- One per measuring machine, 300 a year. It closes the rear end of the granite guideway and carries the belt drive.
- Datum, seen from the machine's front: the lower left M8 thread in the granite's end; x right, z up. Two more are at (130, 0) and (65, 80). The granite stops at x = 160.
- Drive, on the outer face: a plate edge 12 wide with M6 threads at (176.5, 6) and (176.5, 108).
- Its belt is 25 wide and 42 over both runs. It passes forward, centred on (224.5, 28), and pulls 400 N.
- Damper M14 × 1.5 at (216, 128), about 400 N rearward; M8 × 1 sensor at (40, 132).
- Circuit board: M3 posts at x = -20 and 70, z = 10 and 110.
- End cap: M5 posts at (-10, 132), (134, -30) and (232, 106). Housing support: M4 screws at (245, 87) and (247, 63).
- Cables leave near (190, -33).
- Room: x from -38 to 260, z from -52 to 150.

The plate is a bracket and a wall in one: drive and electronics outside, guideway inside. It is 10 thick 6061. At the drive's seat the belt's moment is at most 400 × 64.5 = 25,800 N mm. The section there, less its cable window and countersinks, is about 154 high, which gives some 10 MPa.

Two windows are cut with the outline. The belt's is 32 × 50, leaving 3.5 beside the belt and 4 above and below it. The cables' is 50 × 18. Both have rounded corners.

The drive's two M6 screws come from the inner face and are countersunk there. Damper, sensor and posts screw into threads in the plate.

Laser cutting gives outline and windows in one pass. A jig then places all the drilled and tapped holes from the same edges.

The part in OpenSCAD (millimetres):

```openscad
// Rear bulkhead, in the machine's coordinates: x to the right, y to the rear, z up. The brief's datum is at (920, 1650, 530), on the inner face.

$fn = 96;
eps = 0.5;

DAMPER_D = 14;
TABLE_L = 1650;
GUIDE_X = 1015;
PULLEY_OD = 38.6;
BELT_T = 1.5;
CLAMP_HALF = 20.5;
PLATE_Z = 42;
PLATE_T = 12;
ANCHOR_T = 10;
CLAMP_T = 12;
BELT_BACK = PULLEY_OD / 2 + BELT_T;
BLADE_T = 2;
BLADE_SPAN = 73;
BLADE_ROOT = BELT_BACK + CLAMP_T / 2;
HOUSING_LEFT = 878;
HOUSING_RIGHT = 1146;
HOUSING_BULGE = 1212;
HOUSING_LOW = 474;
HOUSING_TOP = 706;
HOUSING_T = 1.5;
BELLOWS_Z = 680;
COVER_BLOCK_D = 22;
COVER_BLOCK_SCREW = 12;
Y_LIP_Z = 658;
Y_DAMPER_X = 1136;
Y_HOME = [960, 662];
Y_BLOCK_ANGLE = 5;
Y_BELT_Z = Y_LIP_Z - BLADE_SPAN - BLADE_ROOT;
SADDLE_LIP = 107;
INTERLOCK_BOARD = [100, 110];
BOARD_INSET = 5;

M8_CLEAR = 9;
M6_CLEAR = 6.6;
M6_SINK = 2.24 * 6;  // ISO 10642

// Positions on the bulkhead are (x, z).
BULKHEAD_BOLTS = [[920, 530], [1050, 530], [985, 610]];
HOUSING_MIDDLE = (HOUSING_LOW + HOUSING_TOP) / 2;
Y_BELT_X = GUIDE_X + SADDLE_LIP + BLADE_T + CLAMP_HALF;
PLATE_SCREWS = [for (x = [-22, 80]) [Y_BELT_X - PLATE_Z - PLATE_T / 2, Y_BELT_Z + x]];

// The housing's bulge is an arc about (BULGE_CENTRE, HOUSING_MIDDLE).
BULGE_CORNER_R = 190;
BULGE_R = BULGE_CORNER_R - 2 - HOUSING_T;
BULGE_SLOPE = atan2(HOUSING_MIDDLE - HOUSING_LOW, HOUSING_BULGE - HOUSING_RIGHT);
BULGE_CENTRE = HOUSING_BULGE - BULGE_CORNER_R / sin(BULGE_SLOPE);

// Corners (x, z, radius), counterclockwise
BULKHEAD = [
    [HOUSING_LEFT, HOUSING_LOW, 18],
    [HOUSING_RIGHT, HOUSING_LOW, 22],
    [HOUSING_BULGE - 4, HOUSING_MIDDLE, 165],
    [HOUSING_RIGHT + 7, BELLOWS_Z + 5, 12],
    [HOUSING_LEFT, BELLOWS_Z + 5, 12]
];
BULKHEAD_INSET = 6;
ARC_STEPS = 48;
REAR_CAP_SCREWS = [[910, 662], [1054, 500], [1152, 636]];
INTERLOCK_AT = [945, 590];

function heading(a, b) = atan2(b[1] - a[1], b[0] - a[0]);

// Lines and tangent arcs through the corners of a convex outline
function path(corners) = [
    for (k = [0 : len(corners) - 1])
        let (
            n = len(corners),
            corner = corners[k],
            r = corner[2],
            start = heading(corners[(k + n - 1) % n], corner),
            turn = (heading(corner, corners[(k + 1) % n]) - start + 360) % 360,
            middle = start + turn / 2 + 90,
            centre = [corner[0], corner[1]] + r / cos(turn / 2) * [cos(middle), sin(middle)]
        )
        for (i = [0 : ARC_STEPS])
            let (a = start - 90 + turn * i / ARC_STEPS)
            centre + r * [cos(a), sin(a)]
];

module rectangle(x0, x1, y0, y1, radius) {
    translate([x0 + radius, y0 + radius])
        offset(r = radius)
            square([x1 - x0 - 2 * radius, y1 - y0 - 2 * radius]);
}

module holes(places, d) {
    for (place = places)
        translate(place) circle(d = d);
}

module rear_windows() {
    rectangle(Y_BELT_X - 16, Y_BELT_X + 16, Y_BELT_Z - 25, Y_BELT_Z + 25, 5);
    rectangle(1085, 1135, 488, 506, 6);
}

module interlock_posts() {
    translate(INTERLOCK_AT)
        holes([for (i = [-1, 1], j = [-1, 1])
            [i * (INTERLOCK_BOARD[0] / 2 - BOARD_INSET), j * (INTERLOCK_BOARD[1] / 2 - BOARD_INSET)]], 3);
}

module block_seats() {
    translate([BULGE_CENTRE, HOUSING_MIDDLE])
        rotate(Y_BLOCK_ANGLE)
            holes([for (y = [-COVER_BLOCK_SCREW, COVER_BLOCK_SCREW])
                [BULGE_R - COVER_BLOCK_D / 2 - 2, y]], 4);
}

module bulkhead_profile() {
    difference() {
        offset(delta = -BULKHEAD_INSET) polygon(path(BULKHEAD));
        rear_windows();
        holes(BULKHEAD_BOLTS, M8_CLEAR);
        holes(PLATE_SCREWS, M6_CLEAR);
        holes([[Y_DAMPER_X, Y_LIP_Z]], DAMPER_D);
        holes([Y_HOME], 8);
        holes(REAR_CAP_SCREWS, 5);
        interlock_posts();
        block_seats();
    }
}

// 90 degree countersink, open upward from z = 0
module countersink(d, sink) {
    depth = sink / 2 - d / 4;
    translate([0, 0, -depth])
        cylinder(h = depth + eps, r1 = d / 4, r2 = sink / 2 + eps);
}

// Drawn in (x, z), extruded toward the front
translate([0, TABLE_L + ANCHOR_T, 0])
    rotate([90, 0, 0])
        difference() {
            linear_extrude(height = ANCHOR_T) bulkhead_profile();
            for (place = PLATE_SCREWS)
                translate([place[0], place[1], ANCHOR_T])
                    countersink(M6_CLEAR, M6_SINK);
        }
```
